A robot shows its mood by a ring of coloured light round each ear. Design the piece that glows; 3,000 a year, two per robot.

Zero is the outer face of the head frame, measured outward. That face is 110 mm high, centred on the ear's axis, and ends 49 mm behind the axis; toward the front it reaches past the ear. The frame has a 40 mm lead hole on the ear's axis and three 3.4 mm holes on a 76 mm circle, one of them straight up. The light board is 92 mm across with a 40 mm hole, has 3.2 mm holes on the same circle, and its underside must sit at 3.5 mm. The white ear cap starts at 5.1 mm, 152.7 mm across, and its bosses end on the board. The head shell leaves a round opening of 160 mm, and its surface is at about 8.5 mm, falling to 7.2 mm at the opening's front edge.

Screws will come from inside the head, through everything, into the cap. A hand may press on the ear with 50 N. No light should leak past the board toward the head's inside more than it must.

The glowing part must spread light and survive a pressing hand, so it is translucent polycarbonate, moulded as a shallow dish.

Its wall is 159 mm across, 0.5 mm inside the shell's opening, and about 2.5 mm thick, which leaves roughly 0.4 mm round the cap's foot and 0.8 mm at the top. It rises to 10.5 mm, 2 mm proud of the shell and 3.3 mm at the front edge, so the light shows from the side as well as from the front. The top outer edge is rounded by 1 mm.

The dish's 2 mm floor lies on the frame, which backs about two thirds of it, and ties the wall to the fixing points. It has a 40 mm hole for the lead. Three 7 mm pads lift the board to 3.5 mm, and their 3.3 mm holes let the cap's screws pass. A press on the ear runs through the cap's bosses, the board and these pads straight into the frame.

Walls taper slightly for draft. Being translucent, a bare floor would let more light into the head than it must, since about a third of it, above, below and behind the frame's face, has no metal at its back. So a ring of opaque white self-adhesive film, 90 mm inside and 152 mm outside, is stuck on the floor's upper face before the board goes in. It clears the pads by 3.5 mm and the wall by 0.7 mm, and reaches 1 mm under the board's edge. Some light still gets into the head through the foot of the wall, which has to be lit to glow.

The model, in build123d:

```python
"""Ear ring."""

import math
from build123d import *

SEAM = 0.5
SMALL_BOSS = 6
LIGHT_BORE = 40
LIGHT_PCD = 76
EAR_R = 80
EAR_EDGE = 130.5
EAR_BOARD_Z = 3.5
EAR_X = 120
Z = Vector(0, 0, 1)


def polar(r, angle):
    return r * math.cos(math.radians(angle)), r * math.sin(math.radians(angle))


def circle_of(pcd, count, first=0):
    return [polar(pcd / 2, first + k * 360 / count) for k in range(count)]


def sketch(points, plane=Plane.XY):
    """A closed outline; a third number rounds that corner, a list among the points is a spline."""
    edges, corners = [], []
    ends = [(p[0], p[-1]) if isinstance(p, list) else (p[:2], p[:2]) for p in points]
    for p, (_, here), (there, _) in zip(points, ends, ends[1:] + ends[:1]):
        if isinstance(p, list):
            edges.append(Edge.make_spline([Vector(*q) for q in p]))
        elif len(p) > 2:
            corners.append(p)
        if math.dist(here, there) > 1e-6:
            edges.append(Edge.make_line(here, there))
    face = Face(Wire(edges))
    for x, y, r in corners:
        face = face.fillet_2d(r, [face.vertices().sort_by_distance((x, y, 0))[0]])
    return plane * (face if face.normal_at().Z > 0 else -face)


def profile(points):
    """Half section (r, z) of a round piece."""
    return sketch(points, Plane.XZ)


def rod(d, start, way, length, end_d=None):
    plane = Plane(start, z_dir=way)
    return Solid.make_cylinder(d / 2, length, plane) if end_d is None else Solid.make_cone(d / 2, end_d / 2, length, plane)


def cut(*tools):
    add(list(tools), mode=Mode.SUBTRACT)


def drill(d, spots, plane=Plane.XY, depth=None):
    """Holes at the spots of a plane: from it along its normal, or through a sheet that lies on it."""
    cut(*[rod(d, plane.from_local_coords((*p, 0 if depth else -4)), plane.z_dir, depth or 8) for p in spots])


LIGHT_HOLES = circle_of(LIGHT_PCD, 3, 90)

r, high = EAR_R - SEAM, EAR_EDGE - EAR_X
with BuildPart() as ring:  # opaque white film, 90 mm inside and 152 mm outside, goes on the floor's upper face
    revolve(profile([(LIGHT_BORE / 2, 0), (r - 0.3, 0), (r, high, 1), (r - 2.5, high), (r - 2.6, high - 2), (r - 2.8, 2), (LIGHT_BORE / 2, 2)]), Axis.Z)
    add([rod(SMALL_BOSS + 1, (*p, 0), Z, EAR_BOARD_Z) for p in LIGHT_HOLES])
    drill(3.3, LIGHT_HOLES)

result = ring.part
```
